Under the seat board of a standing robot we need a support that passes the user's weight into two upright cheeks. x runs rearward from the cushion's nose, and z = 0 is the board's underside.

The cheeks are 5 mm steel, with inner faces 30.8 mm apart, and meet your piece from below between x = 106 and x = 246. Between them runs the arm, a tube 30 mm wide. Its upper face is 4 mm above the board's underside at x = 100 and falls 6° toward the rear.

The board is held by four M6 screws at x = 155 and 230, y = ±54. From x = 100 to x = 260 it is at least 188 mm wide, and your piece should stay hidden under it. Allow for 1,000 N, all on one side. The robot is built 1,000 times a year.

The arm cuts through the plane of this piece at the front, so it becomes a U-shaped plate: 5 mm S355, laser cut flat, 150 x 140 mm, from x = 100 to x = 250.

At 6° the arm's upper face drops below a 5 mm plate at about x = 187. The notch runs on to x = 215, with 5 mm corner radii, and is 31.6 mm wide so that the cheeks still support both its edges. The closed 35 mm behind it ties the two halves together.

The board reaches out past the plate, to 120 mm from the middle at its widest, so the worst bending comes with 1,000 N at the board's edge, 99.6 mm outside the cheek: 99.6 N m over a 150 x 5 section is 159 MPa, under half the steel's 355. The plate stops at 70 mm from the middle, 16 mm beyond the screws and well inside the board. The 6.6 mm holes are cut in the same pass. The cheeks are welded on underneath.

The part in FreeCAD (millimetres):

```python
"""Saddle pan. Here z = 0 is the plate's underside; the board's underside, the brief's z = 0, lies at z = 5."""

import FreeCAD as App
import Part
from FreeCAD import Vector

SIDES = (-1, 1)  # left, right


def upright_edges(box):
    """The edges of a box that run along z."""
    return [e for e in box.Edges if e.BoundBox.ZLength > 1e-3]


CLEAR = {3: 3.4, 4: 4.5, 5: 5.5, 6: 6.6, 8: 9, 12: 13}  # clearance holes of metric screws
ARM_W = 30
CRADLE_IN = ARM_W / 2 + 0.4  # room for the tube's tolerance and four coats of powder
PAN_T, PAN_X, PAN_HALF, PAN_SCREWS = 5, (100, 250), 70, [(x, s * 54) for x in (155, 230) for s in SIDES]

pan = Part.makeBox(PAN_X[1] - PAN_X[0], 2 * PAN_HALF, PAN_T, Vector(PAN_X[0], -PAN_HALF, 0))
pan = pan.makeFillet(15, upright_edges(pan))

# slot for the cradle, open at the low x end
slot_half = CRADLE_IN + 0.4
slot = Part.makeBox(215 - PAN_X[0], 2 * slot_half, PAN_T, Vector(PAN_X[0], -slot_half, 0))
slot = slot.makeFillet(5, [e for e in upright_edges(slot) if abs(e.CenterOfMass.x - 215) < 1e-3])
pan = pan.cut(slot)

for x, y in PAN_SCREWS:
    pan = pan.cut(Part.makeCylinder(CLEAR[6] / 2, PAN_T + 2, Vector(x, y, -1)))

result = pan
Part.show(result)
```
